A scouting robot carries a 1 kg camera that growers slide up and down and turn by hand, anywhere between 0.7 and 1.6 m above the path, on an upright held by two clamps. The clamps are bored 30.2 mm, are 44 mm high, and have their centres 163 and 371 mm above the path; doorways are 2.1 m high, the air is warm and wet, and a 10 N sideways push with the camera at 1.6 m may bend the upright by no more than 5 mm. Ten are built a year.

Stiffness decides this part. The free length from the upper clamp's top edge, at 393 mm, to the camera is 1,207 mm. A 30 mm stainless tube with a 1.2 mm wall bends 10 × 1,207³ / (3 × 193,000 × 11,276) = 2.7 mm. The same tube in aluminium would bend about 7.5 mm and fail the limit. Stress is only 12,070 / 752 = 16 MPa, so a thicker wall would add weight to no purpose.

A round, smooth tube lets the camera's clamp slide and turn freely, and stainless needs no coating that the clamp would scratch. It is drawn stock, sawn to 1,750 mm. Standing from 100 to 1,850 mm, it passes below the clamps, leaves room above 1.6 m for a taller crop, and still goes through the door.

CAD program (CadQuery, mm):

```python
"""Tall mast. z = 0 is its lower end, which stands 100 above the path."""

import cadquery as cq

MAST_D = 30
MAST_L = 1750
MAST_WALL = 1.2

result = (
    cq.Workplane("XY")
    .circle(MAST_D / 2)
    .circle(MAST_D / 2 - MAST_WALL)
    .extrude(MAST_L)
)
```
